A generator set of about 1,100 kg stands on two steel channel rails and is sometimes dragged over rubble and kerbs; design the piece that closes each rail's end and lets it ride up, 1,600 a year. Measure x outward from the outer face of the skid's upright end plate and z up from the ground: the rail is 76 mm wide, its lower flange ends at x = -3.4, its upper flange (top at z = 208) ends at x = 45.2, the end plate rises to z = 295, and the rail's web will be cut to follow your shape. Keep within x = 60, and allow for 5.4 kN, half the weight, on one nose as it climbs an edge, outdoors in mud and rain.

The nose has to ramp up from the ground, cover the upper flange's end and return to the end plate. One strip does all three with two 45° bends. It climbs at 45° to x = 50, stands upright to z = 216, just above the flange, and leans back at 45° until its edge meets the end plate at z = 259. The sloping top leaves no ledge for mud. The ramp ends at z = 50, so it rides over rubble and low kerbs only: a common street kerb, 100 mm high or more, stands at least 50 mm above it and stops the nose at its upright face. Within x = 60 a 45° ramp can rise no higher than 60 mm, so the set's instructions must say to lift it over any edge above 50 mm. A rise of 100 mm there would take 59°, and at a friction of 0.4 the level pull would grow from 2.3 to 6.2 times the load on the nose, or 33 kN. The brief asks for kerbs, so the lead engineer must choose: either lifting the set over them will do, or the rail's lower flange must end 50 mm further in, with the drag hole in its web moved clear, so that a 45° ramp can start there and climb to 100 mm.

The strip is laser-cut from 4.76 mm S235, 76 mm wide like the rail, and folded. S235 welds readily to the rail. The pull adds to the weight: at 45° and a friction of 0.4, the edge presses square on the ramp with 5.4 / (cos 45° - 0.4 × sin 45°) = 12.7 kN. As a free 71 mm beam with 12.7 kN at its middle, the ramp would see 12,700 × 71 / 4 / (76 × 4.76² / 6) = 785 MPa and yield at 235. The rail's web, welded behind it, must take most of the load; a kerb that bears only on the outer edge may dent it. The strap is tumbled to take off sharp edges, and is powder-coated with the welded skid.

The part in CadQuery (millimetres):

```python
"""Nose strap."""

import math
import cadquery as cq

RAIL_T = 4.76
RAIL_W = 76
NOSE, NOSE_KNEE = 50, 216

back = NOSE - RAIL_T / math.sqrt(2)
lean = RAIL_T / math.sqrt(2)
inside = NOSE - RAIL_T
rise = RAIL_T * (math.sqrt(2) - 1)

# The section of the bent sheet, with sharp corners
strap = (
    cq.Workplane("XZ")
    .polyline([
        (0, 0),
        (NOSE, NOSE),
        (NOSE, NOSE_KNEE),
        (NOSE - back, NOSE_KNEE + back),
        (NOSE - back - lean, NOSE_KNEE + back - lean),
        (inside, NOSE_KNEE - rise),
        (inside, NOSE + rise),
        (-lean, lean),
    ])
    .close()
    .extrude(RAIL_W / 2, both=True)
)

# The bends: outside, then inside
strap = strap.edges("|Y and >X").fillet(2 * RAIL_T)
strap = (
    strap.edges("|Y")
    .edges(cq.selectors.BoxSelector((inside - 1, -RAIL_W, NOSE), (inside + 1, RAIL_W, NOSE_KNEE)))
    .fillet(RAIL_T)
)

result = strap
```
